Needed: a lid for the electronics of a 30.5 g toy quadcopter, 300,000 a year. Heights are from the floor, positions from the centre.

- It closes a tray with its rim at 17.4 mm: a 33 mm square with an arm to each motor, 7 mm wide narrowing to 5.6 mm.
- Motors at ±23, ±23 mm: 6 mm cans, front faces at 21.4 mm, 2.2 mm noses. Steady them and keep them in.
- Propeller hubs start at 23.4 mm; a 0.7 mm puller's fork goes below them.
- Hold down the board (top at 15.1 mm) at ±11.8, ±11.8 mm.
- Four 1.4 mm thread-cutting screws come up on the diagonals, radius 22.8 mm, to 20.4 mm; their last 1.1 mm is a tapered point.
- A central light pipe, 3.8 mm with a 5.2 mm flange, top face at 23.3 mm, fits from below.
- Close the tray's notches: 2.4 mm wide at ±X, leaving 1.6 mm above 14.8 mm for wires; 5 mm wide at −Y, down to 14.3 mm.
- Mirror-red look; 1.5 m falls; walls of 0.9 mm or more.

One lid has to hold motors, board and light pipe, so each gets its own feature on a 0.95 mm shell. ABS, injection moulded with a flat parting at the seam, takes the mirror coat; the sides have 3° of draft.

A cap at the end of each arm narrows to 0.03 mm a side round the can's front and stops 0.2 mm above its face. It steadies the motor without pressing on it, and a 4.6 mm hole clears the nose. The caps end at 22.6 mm, which leaves 0.8 mm for the fork.

Posts 2.3 mm across reach down to the board's corners. Screw bosses are 3.1 mm across with 1.1 mm pilots, so the wall round each pilot is at least 0.9 mm, and the screws reach in for 3 mm, of which 1.9 mm is full thread. The centre rises to a low crown with a collar for the light pipe; the collar's wall is 0.88 mm, just under the limit, so the collar must grow from 5.7 to 5.8 mm across, which gives (5.8 − 3.95) / 2 = 0.925 mm; its filling must still be tested. Tongues 0.3 mm narrower than the notches close them. A bead round the crown and four fine ribs on it complete the outside.

The model, in CadQuery:

```python
"""Body cover."""

import math
import cadquery as cq

RIM_R = 55
SEAM_Z = 17.4  # seam of frame and body cover
MOTOR_XY = 23
MOTOR_R = MOTOR_XY * math.sqrt(2)
WALL = 0.95
DRAFT = 1
GLUE_GAP = 0.15
AXES = (0, 90, 180, 270)
DIAGONALS = (45, 135, 225, 315)
WAIST, WAIST_BLEND, ARM_ROOT, ARM_END = 16.5, 14, 3.5, 2.8  # half widths of the star-shaped body
WIRE_NOTCH_W, WIRE_NOTCH_Z, WIRE_NOTCH_H = 2.4, 14.8, 1.6
MOTOR_D = 6
MOTOR_Z = 21.4  # front face
CAP_R, CAP_TOP, CAP_HOLE, CAP_PLAY = 4.15, 22.6, 4.6, 0.2
COVER_DRAFT, COVER_EDGE = 3, 2.1
CREST_Z, CREST_R, ARM_TOP = 23.3, 13.4, 20.8
BEAD_R, BEAD_W = 12.7, 1.5
CROWN_R, CROWN_FOOT, CROWN_TOP = 11, 22.2, 25.6
CROWN_RIB_W, CROWN_RIB_H = 0.9, 0.3
LENS_D = 3.8
COLLAR_Z = 23.3
SCREW_R = 22.8
PILOT_D = 1.1
PILOT_DEPTH = 3.6
BOSS_D = 3.1
SENSORS = (0, 180)
BOARD_T = 0.8
BOARD_Z = 14.3
BOARD_TOP = BOARD_Z + BOARD_T
POST_XY = 11.8
POST_D = 2.3
SWITCH_NOTCH_W = 5


def star(inset, z, narrowing=0):
    """Plan of the body at height z: a square that blends into four arms, all sides moved in by `narrowing`."""
    slope = math.atan((ARM_ROOT - ARM_END) / (MOTOR_R - WAIST))
    sin, cos, diagonal = math.sin(slope), math.cos(slope), math.sqrt(0.5)
    end, blend = ARM_END - inset, WAIST_BLEND + inset
    # centre of the blend between a side of the square and a side of the arm, with the arm along +X
    to_square = WAIST - inset + blend
    to_arm = MOTOR_R * sin + end * cos + blend
    det = diagonal * (cos - sin)
    bx = (to_square * cos - to_arm * diagonal) / det
    by = (to_arm * diagonal - to_square * sin) / det
    side = 90 - math.degrees(slope)
    # centre, radius (negative where hollow), first and last angle
    arcs = (
        (bx, -by, -blend, -45, -side),
        (MOTOR_R - end * math.tan(slope), 0, end / cos, -side, side),
        (bx, by, -blend, side, 45),
    )
    points = []
    for turn in DIAGONALS:
        t = math.radians(turn)
        for x, y, r, first, last in arcs:
            cx = x * math.cos(t) - y * math.sin(t)
            cy = x * math.sin(t) + y * math.cos(t)
            angles = [t + math.radians(a) for a in (first, (first + last) / 2, last)]
            points.append([(cx + (r - narrowing) * math.cos(a), cy + (r - narrowing) * math.sin(a)) for a in angles])
    plan = cq.Workplane("XY", origin=(0, 0, z)).moveTo(*points[-1][2])
    for start, middle, stop in points:
        plan = plan.lineTo(*start).threePointArc(middle, stop)
    return plan.close().val()


def arm_z(r):
    """Height of the cover's ridge."""
    return CREST_Z - (CREST_Z - ARM_TOP) * (r - CREST_R) / (MOTOR_R - CREST_R)


def turned_profile(points):
    """A polygon of (radius, height) revolved round Z."""
    return cq.Workplane("XZ").polyline(points).close().revolve(360, (0, 0, 0), (0, 1, 0))


def cover_body(wall):
    """The cover's outer form, or with `wall` the room inside it: a star that rises to a ring round a low crown."""
    crest = CREST_Z - wall
    narrowing = (CROWN_TOP - SEAM_Z) * math.tan(math.radians(COVER_DRAFT))
    prism = cq.Solid.makeLoft([star(wall + 0.06, SEAM_Z), star(wall + 0.06, CROWN_TOP, narrowing)], True)
    body = cq.Workplane(obj=prism).intersect(
        turned_profile(
            [(0, SEAM_Z - 1), (RIM_R, SEAM_Z - 1), (RIM_R, arm_z(RIM_R) - wall), (CREST_R, crest), (0, crest)]
        )
    )
    slope = max(body.faces("%CONE").vals(), key=lambda f: f.Area())
    edges = [e for e in slope.Edges() if e.geomType() != "LINE"]
    body = body.newObject(edges).fillet(COVER_EDGE - wall)
    # groove round the crown
    foot, rim = CROWN_FOOT - wall, CROWN_R + 0.5 + wall * 0.95
    body = body.cut(turned_profile([(0, foot), (rim, foot), (rim + 0.4, crest + 0.1), (0, crest + 0.1)]))
    top, radius = CROWN_TOP - wall, CROWN_R - wall / 3
    ball = (radius ** 2 + (top - foot) ** 2) / (2 * (top - foot))
    half = math.asin(radius / ball) / 2
    crown = (
        cq.Workplane("XZ")
        .moveTo(0, top)
        .threePointArc((ball * math.sin(half), top - ball * (1 - math.cos(half))), (radius, foot))
        .lineTo(0, foot)
        .close()
        .revolve(360, (0, 0, 0), (0, 1, 0))
    )
    return body.union(crown)


def tongue(width, low):
    """A piece of wall that reaches down into a notch of the frame, on +X."""
    return (
        cq.Workplane("XY", origin=(WAIST - 0.06 - WALL / 2, 0, SEAM_Z))
        .rect(WALL, width)
        .extrude(low - SEAM_Z)
    )


def crown_rib():
    """A half-round rib from the lens down the crown, along +X."""
    rise = CROWN_TOP - CROWN_FOOT
    ball = (CROWN_R ** 2 + rise ** 2) / (2 * rise)
    rib = (
        cq.Workplane("YZ")
        .center(0, CROWN_TOP - ball)
        .moveTo(0, ball + CROWN_RIB_H - CROWN_RIB_W / 2)
        .circle(CROWN_RIB_W / 2)
        .revolve(math.degrees(math.asin((CROWN_R + 0.2) / ball)), (0, 0, 0), (1, 0, 0))
    )
    return rib.intersect(cq.Workplane("YZ", origin=(LENS_D / 4, 0, 0)).rect(10, 100).extrude(RIM_R))


def cap():
    return (
        cq.Workplane("XY", origin=(0, 0, SEAM_Z))
        .circle(CAP_R)
        .extrude(CAP_TOP - SEAM_Z, taper=1.5)
        .faces(">Z")
        .edges()
        .fillet(0.5)
    )


ceiling = MOTOR_Z + CAP_PLAY
seam = cq.Workplane("XY", origin=(0, 0, SEAM_Z))

cover = cover_body(0)
for angle in AXES:
    cover = cover.union(crown_rib().rotate((0, 0, 0), (0, 0, 1), angle))
cover = cover.union(
    cq.Workplane(obj=cq.Solid.makeTorus(BEAD_R, BEAD_W / 2, cq.Vector(0, 0, CREST_Z - 0.1), cq.Vector(0, 0, 1)))
)
for x in (-MOTOR_XY, MOTOR_XY):
    for y in (-MOTOR_XY, MOTOR_XY):
        cover = cover.union(cap().translate((x, y, 0)))
cover = cover.cut(cover_body(WALL))
cover = cover.cut(
    seam.rarray(2 * MOTOR_XY, 2 * MOTOR_XY, 2, 2)
    .circle(MOTOR_D / 2 + 0.14)
    .extrude(ceiling - SEAM_Z, taper=1.5)
)
cover = cover.cut(
    cq.Workplane("XY", origin=(0, 0, SEAM_Z))
    .rarray(2 * MOTOR_XY, 2 * MOTOR_XY, 2, 2)
    .circle(CAP_HOLE / 2)
    .extrude(CAP_TOP)
)

# screw bosses, posts that clamp the board's corners on their seats, and the collar of the lens
for radius, d, low in ((SCREW_R, BOSS_D, SEAM_Z), (POST_XY * math.sqrt(2), POST_D, BOARD_TOP)):
    height = arm_z(radius) - WALL / 2 - low
    foot_r = d / 2 - height * math.tan(math.radians(DRAFT))
    for angle in DIAGONALS:
        a = math.radians(angle)
        place = cq.Vector(radius * math.cos(a), radius * math.sin(a), low)
        post = cq.Solid.makeCone(foot_r, d / 2, height, place, cq.Vector(0, 0, 1))
        cover = cover.union(cq.Workplane(obj=post))
cover = cover.cut(
    cq.Workplane("XY", origin=(0, 0, SEAM_Z))
    .polarArray(SCREW_R, DIAGONALS[0], 360, 4)
    .circle(PILOT_D / 2)
    .extrude(PILOT_DEPTH)
)
cover = cover.union(
    cq.Workplane("XY", origin=(0, 0, COLLAR_Z))
    .circle(LENS_D / 2 + WALL)
    .extrude(CROWN_TOP - WALL / 2 - 0.2 - COLLAR_Z)
)
cover = cover.cut(
    cq.Workplane("XY", origin=(0, 0, SEAM_Z)).circle((LENS_D + GLUE_GAP) / 2).extrude(CROWN_TOP)
)
cover = cover.edges(
    cq.selectors.BoxSelector((-2.3, -2.3, COLLAR_Z - 0.1), (2.3, 2.3, COLLAR_Z + 0.1), boundingbox=True)
).chamfer(0.3)

# tongues close the frame's notches
for angle in SENSORS:
    cover = cover.union(
        tongue(WIRE_NOTCH_W - 0.3, WIRE_NOTCH_Z + WIRE_NOTCH_H).rotate((0, 0, 0), (0, 0, 1), angle)
    )
cover = cover.union(tongue(SWITCH_NOTCH_W - 0.3, BOARD_Z).rotate((0, 0, 0), (0, 0, 1), 270))

result = cover
```
